Please design the cover for the controls in a server's right ear; 20,000 a year. It must not feed a fire.

Datum (mm): x from the server's middle, y from the rack posts' face (front negative), z from the underside.

Its face lies at y = −28, and a circuit board's front at y = −17. A 2.2 mm tapping screw comes through the board from behind at x = 223, z = 26.7. The ear's opening spans z = 1.9 to 40.9. A light bar ends at x = 218, and its leg enters behind the face from that side, at z = 13 to 25. A latch flap starts at x = 228.6.

Centred on x = 222.6 are a power key, 8.6 wide and 11.4 high, at z = 34.7; a USB-C shell, 3.2 by 8.9, at z = 19.9, flush with the face; and an ID key, 5.6 by 6.2, at z = 7.8. The keys move 0.25 and have lugs behind the face.

It is a shallow shell that must stay 10.3 mm wide between light bar and flap. I mould it in flame-retardant PC-ABS, with a 1.5 mm face and 1.1 mm walls.

Only the outer side and the bottom have walls. The inner side is open for the light bar's leg, and the top lies under the ear's rim. Both open sides also leave more room for the switches.

The power key fills nearly the whole width, so its window is a notch, open to the top and the inner side. A closed frame there would be a sliver of 0.3 mm or less. The ID key has a closed window with 0.2 mm of play all round. The USB-C window also has 0.1 mm a side, in a recess 0.4 mm deep. A shallow groove lies beside it.

A 4.2 mm boss with a 1.8 mm bore takes the tapping screw from behind, so the face shows no screw.

The part in FreeCAD (millimetres):

```python
"""Right panel."""

import math

import FreeCAD as App
import Part
from FreeCAD import Vector

HEIGHT = 42.8
BODY = 434
MID = HEIGHT / 2
WALL = BODY / 2
EAR_FRONT = -28
PANEL_X, PANEL_H, PANEL_T, PORT_X = 228.3, 38.2, 1.5, 222.6
PANEL_BOARD_Y = -17
BOSS_X = PORT_X + 0.4
RIGHT_BOSS_Z = 26.7
USB_C_Z = 19.9
POWER_Z = 34.7
ID_Z = 7.8
USB_C = (3.2, 8.9)
POWER_KEY = (8.6, 11.4)
ID_KEY = (5.6, 6.2)
LIGHT_BAR = (215.6, 218)
DRAFT = math.tan(math.radians(0.5))


def drafted_block(x1, z1, x2, z2, depth):
    """A block from the board plane toward the front, narrowing on all four sides."""
    d = depth * DRAFT
    return Part.makeWedge(
        x1 + d, PANEL_BOARD_Y - depth, z1 + d, z1, x1,
        x2 - d, PANEL_BOARD_Y, z2 - d, z2, x2,
    )


def panel_room(inner):
    x, z = inner - 1, MID - PANEL_H / 2 + 1.1
    return drafted_block(x, z, PANEL_X - 1.1, HEIGHT, PANEL_BOARD_Y - EAR_FRONT - PANEL_T)


def panel(inner, boss_z):
    """Shell of a control panel, open toward the chassis and under the ear's rim."""
    deep = PANEL_BOARD_Y - EAR_FRONT
    shell = drafted_block(
        inner, MID - PANEL_H / 2, PANEL_X, MID + PANEL_H / 2, deep
    ).cut(panel_room(inner))
    boss = Part.makeCone(
        4.2 / 2,
        4.2 / 2 - (deep - 1) * DRAFT,
        deep - 1,
        Vector(BOSS_X, EAR_FRONT + 1, boss_z),
        Vector(0, 1, 0),
    )
    bore = Part.makeCylinder(
        1.8 / 2,
        deep - PANEL_T,
        Vector(BOSS_X, PANEL_BOARD_Y, boss_z),
        Vector(0, -1, 0),
    )
    return shell.fuse(boss).cut(bore)


def opening(x, z, size, depth, r):
    """A rounded rectangle sunk into the panel's front."""
    box = Part.makeBox(
        size[0], depth, size[1], Vector(x - size[0] / 2, EAR_FRONT, z - size[1] / 2)
    )
    along_y = [e for e in box.Edges if abs(e.tangentAt(e.FirstParameter).y) > 0.99]
    return box.makeFillet(r, along_y)


power_bottom = POWER_Z - POWER_KEY[1] / 2 - 0.2
power_opening = Part.makeBox(
    PORT_X + POWER_KEY[0] / 2 + 0.25 - WALL,
    PANEL_T,
    HEIGHT - power_bottom,
    Vector(WALL, EAR_FRONT, power_bottom),
)

result = (
    panel(LIGHT_BAR[1], RIGHT_BOSS_Z)
    .cut(power_opening)
    .cut(opening(PORT_X, ID_Z, (ID_KEY[0] + 0.4, ID_KEY[1] + 0.4), PANEL_T, 1.2))
    .cut(opening(PORT_X, USB_C_Z, (4.2, 10), 0.4, 2))
    .cut(opening(PORT_X, USB_C_Z, (USB_C[0] + 0.2, USB_C[1] + 0.2), PANEL_T, 1.6))
    .cut(opening(219.3, USB_C_Z, (0.8, 5.3), 0.3, 0.3))
    .removeSplitter()
)
Part.show(result)
```
